Please design the closure for a pool robot's charging socket. The owner opens it before each charge and must not be able to lose it.

Datum is the floor of a recess in the robot's underside, at the socket's centre. The recess is 4 mm deep and 50 mm wide along the socket's long side, and nothing may stand out of it. Across, it reaches 8 mm from the centre on the key rib's side, where its wall curves in toward both ends, and 7 mm on the other. The socket is 9 x 16 mm at its mouth and 10 mm deep, with walls that close in by 0.6° a side, 1 mm corners and a key rib, 2.2 wide and 1.8 high, in the middle of one long side. Two Ø2 contact pins, 7 mm apart along the long side, begin 3 mm down.

From the other long side a channel 10.1 mm wide runs to 26 mm from the centre. It has a hole for a 2.2 mm thread-forming screw at 20.5 mm.

It must keep out chlorinated water at 15 kPa. 50,000 a year.

Plug, seal and hinge can be one piece of silicone, pressed between two plates.

The plug follows the keyed socket and goes 8 mm deep. It is 0.1 mm oversize a side, and round the mouth a 3 mm band starts 0.5 mm oversize and tapers inward. That band does the sealing; the taper lets it enter by thumb. Water pressure pushes the plug further in. Two blind holes fit over the contact pins.

A cap of 26 x 12 mm and 3 mm thick covers the mouth. It is much shorter than the 50 mm recess, so 12 mm remains at each end for a fingertip to lift it, and it stays 1 mm inside the robot's underside.

A strap, 9.5 mm wide and 1.5 mm thick, runs along the channel to the screw. It bends easily, but the screw alone does not surely keep the cover on the robot: its head, about 4 mm across, laps the 2.5 mm hole by only some 0.8 mm all round, and a hard tug can draw soft silicone over it. So a stainless washer of 2.7 x 6 x 0.5 mm goes under the head and laps the hole by 1.75 mm; strap, washer and head take about 3.8 of the recess's 4 mm.

The part in FreeCAD (millimetres):

```python
"""Port cover, drawn where it sits in the robot: the brief's datum is at x = -37.5, y = 0, z = 15. The plug points up, the socket's long side runs along Y, and the robot's underside is at z = 11."""

import FreeCAD as App
import Part
from FreeCAD import Vector
from math import radians, sqrt, tan

FINE_DRAFT = 0.6  # degrees: on ribs, bores and deep cores
CLEAR = {2.2: 2.5, 2.9: 3.3, 4.2: 4.6}
POD_Z = 11
PORT_X = -37.5
PORT_Z = 15
PORT_STRAP_X = -11.5
PORT_STRAP_W = 9.5
SOCKET_L, SOCKET_W, SOCKET_Z, PORT_PITCH, PORT_PIN_D, PORT_SCREW_X = 9, 16, 25, 7, 2, -17
PORT_SQUEEZE = 0.5


def lean(height, angle=FINE_DRAFT):
    return height * tan(radians(angle))


def post(x, y, d, z0, z1, angle=FINE_DRAFT):
    """A core pin pointing down from z0, d across at z0."""
    height = z0 - z1
    return Part.makeCone(d / 2 - lean(height, angle), d / 2, height, Vector(x, y, z1))


def socket_plan(z, gap=0, radius=1):
    """The charging socket, keyed by a rib."""
    x, y = SOCKET_L / 2 - gap, SOCKET_W / 2 - gap
    rib_x, rib_y = 1.8 - x, 1.1 + gap
    r = radius
    m = r * (1 - sqrt(0.5))  # from a corner's sides to the middle of its arc

    def line(*points):
        ends = [Vector(PORT_X + u, v, z) for u, v in points]
        return [Part.LineSegment(a, b).toShape() for a, b in zip(ends, ends[1:])]

    def arc(*points):
        return [Part.Arc(*[Vector(PORT_X + u, v, z) for u, v in points]).toShape()]

    edges = line((x, r - y), (x, y - r))
    edges += arc((x, y - r), (x - m, y - m), (x - r, y))
    edges += line((x - r, y), (r - x, y))
    edges += arc((r - x, y), (m - x, y - m), (-x, y - r))
    edges += line((-x, y - r), (-x, rib_y), (rib_x, rib_y), (rib_x, -rib_y), (-x, -rib_y), (-x, r - y))
    edges += arc((-x, r - y), (m - x, m - y), (r - x, -y))
    edges += line((r - x, -y), (x - r, -y))
    edges += arc((x - r, -y), (x - m, m - y), (x, r - y))
    return Part.Wire(edges)


def plug(gap, z0, z1, angle):
    """The socket's plan, true at z0, narrowing on the way to z1."""
    inset = lean(z1 - z0, angle)
    return Part.makeLoft([socket_plan(z0, gap), socket_plan(z1, gap + inset, 1 - inset)], True, True)


PORT_PINS = [(PORT_X, -PORT_PITCH / 2), (PORT_X, PORT_PITCH / 2)]
PORT_STRAP_T = 1.5


def make_port_cover():
    strap_end = PORT_STRAP_X - 0.4
    strap = Part.makeBox(strap_end - PORT_X, PORT_STRAP_W, PORT_STRAP_T,
                         Vector(PORT_X, -PORT_STRAP_W / 2, PORT_Z - PORT_STRAP_T))
    strap = strap.makeFillet(1, [e for e in strap.Edges
                                 if abs(e.CenterOfMass.x - strap_end) < 1e-4 and e.BoundBox.ZLength > 1])

    length, width = 26, 12
    r, s = width / 2, (length - width) / 2
    a = Vector(PORT_X + r, -s, PORT_Z)
    b = Vector(PORT_X + r, s, PORT_Z)
    c = Vector(PORT_X - r, s, PORT_Z)
    d = Vector(PORT_X - r, -s, PORT_Z)
    slot = Part.Wire([
        Part.LineSegment(a, b).toShape(),
        Part.Arc(b, Vector(PORT_X, length / 2, PORT_Z), c).toShape(),
        Part.LineSegment(c, d).toShape(),
        Part.Arc(d, Vector(PORT_X, -length / 2, PORT_Z), a).toShape(),
    ])
    plate = Part.Face(slot).extrude(Vector(0, 0, -3))

    body = plug(-0.1, PORT_Z, SOCKET_Z - 2, FINE_DRAFT)
    band = plug(-PORT_SQUEEZE, PORT_Z, PORT_Z + 3, 6)  # the band that seals
    cover = plate.fuse(strap).removeSplitter()
    cover = cover.fuse(body.fuse(band)).removeSplitter()

    for x, y in PORT_PINS:
        cover = cover.cut(post(x, y, PORT_PIN_D + 0.15, SOCKET_Z - 2, PORT_Z + 1))
    # a washer 2.7 x 6 x 0.5 under the screw's head holds the strap
    cover = cover.cut(Part.makeCylinder(CLEAR[2.2] / 2, PORT_Z - POD_Z, Vector(PORT_SCREW_X, 0, POD_Z)))
    return cover.removeSplitter()


result = make_port_cover()
Part.show(result)
```
